Behind a window in a robot's rear end, this part carries an insulating plate with live charging contacts, 26 V and 50 A, and lines the opening against the body. From the ground under the axle's middle (X ahead), two M4 standoffs end at Z 46 at (-206, ±52); the 3 mm plate's underside lies at Z 66, with 3.4 mm holes at (-198, ±34), and screws under the contacts hang down to Z 55 near X -207. The window is 82 mm wide and runs from Z 48 to 94 in a wall whose inside has a 236 mm radius at Z 46, a partition stands at X -193, and the dock pushes forward with up to 50 N; 2,000 a year.

Fifty amps nearby call for a flame-retardant insulator, and the docking push for stiffness: glass-filled PA6, moulded, since floor, walls and bosses then come as one piece.

The floor is 2.5 mm thick, so its top at Z 48.5 stays 6.5 mm below the hanging screws. Its rear edge follows a 232 mm radius, 4 mm inside the body's wall. Ears reach out to the two standoffs.

A back wall, two bosses and two short ribs near the rear edge all end at Z 66 and carry the plate, the ribs close to where the dock bears. The bosses take self-tapping screws and are cored from below to keep their plastic thin. Two cheeks rise to Z 95 and line the window's sides. Every wall stands upright with 0.6° of draft, so a plain two-part mould releases it.

CAD program (build123d, mm):

```python
"""Contact holder. Z = 0 is its underside, at Z 46 in the brief; X and Y are the brief's."""

from build123d import *

CLEAR = {3: 3.4, 4: 4.5, 5: 5.5, 6: 6.6}  # clearance holes, ISO 273 medium
UP, DOWN = (Align.CENTER, Align.CENTER, Align.MIN), (Align.CENTER, Align.CENTER, Align.MAX)
WINDOW_W = 82
WINDOW_Z1 = 94
HOLDER_Z, HOLDER_WALL, HOLDER_R, HOLDER_BACK_X = 46, 2.5, 232, -194
HOLDER_INSIDE_R, HOLDER_BRIM = HOLDER_WALL / 2, 1.5  # the floor reaches past the cheeks, to take their roots
CHEEK_X, CHEEK_L, HOLDER_RIB_X, HOLDER_RIB_L, HOLDER_RIB_T = HOLDER_BACK_X - 0.3, 33, -222, 8, 2
HOLDER_SCREWS, HOLDER_EAR_W = [(-206, y) for y in (-52, 52)], 20
PLATE_Z = 66
PLATE_SCREWS, PLATE_SCREW_DEPTH = [(-198, y) for y in (-34, 34)], 7.5

def between_ends(point):
    return CHEEK_X - CHEEK_L + 1 < point.X < CHEEK_X - 1

half, ledge = WINDOW_W / 2, PLATE_Z - HOLDER_Z
with BuildSketch() as cheeks:  # they line the window
    with Locations(*[(CHEEK_X, side * (half + HOLDER_WALL / 2 - 0.1)) for side in (-1, 1)]):
        Rectangle(CHEEK_L, HOLDER_WALL, align=(Align.MAX, Align.CENTER))
with BuildSketch() as walls:  # with the back wall, and the bosses and ribs that carry the contact plate
    add(cheeks.sketch)
    with Locations((CHEEK_X, 0)):
        Rectangle(HOLDER_WALL, WINDOW_W + 2, align=(Align.MAX, Align.CENTER))
    with Locations(*PLATE_SCREWS):
        Circle(3.3)
    with Locations(*[(HOLDER_RIB_X, side * (half - 3)) for side in (-1, 1)]):
        SlotOverall(HOLDER_RIB_L, HOLDER_RIB_T, rotation=90)
    fillet(walls.vertices().filter_by(between_ends).filter_by(lambda v: abs(v.Y) > half - 1 or v.X > PLATE_SCREWS[0][0]), HOLDER_INSIDE_R)
with BuildPart() as holder:
    with BuildSketch():  # floor
        with Locations((HOLDER_BACK_X, 0)):
            Rectangle(40, WINDOW_W + 2 * (HOLDER_WALL + HOLDER_BRIM), align=(Align.MAX, Align.CENTER))
        Circle(HOLDER_R, mode=Mode.INTERSECT)
        with Locations((HOLDER_SCREWS[0][0], 0)):
            SlotCenterToCenter(2 * HOLDER_SCREWS[1][1], HOLDER_EAR_W, rotation=90)
    extrude(amount=HOLDER_WALL, taper=1)
    extrude(walls.sketch, amount=ledge, taper=0.6)
    fillet(holder.edges(Select.NEW).filter_by(lambda edge: between_ends(edge @ 0.5)), HOLDER_INSIDE_R)
    extrude(cheeks.sketch, amount=WINDOW_Z1 + 1 - HOLDER_Z, taper=0.6)
    with Locations(*HOLDER_SCREWS):
        Hole(CLEAR[4] / 2)
    with Locations(*[(x, y, ledge) for x, y in PLATE_SCREWS]):
        Cone(1.1, 1.2, PLATE_SCREW_DEPTH, align=DOWN, mode=Mode.SUBTRACT)
    with Locations(*PLATE_SCREWS):  # the bosses are cored from below
        Cone(1.8, 1.6, ledge - PLATE_SCREW_DEPTH - 2, align=UP, mode=Mode.SUBTRACT)

result = holder.part
```
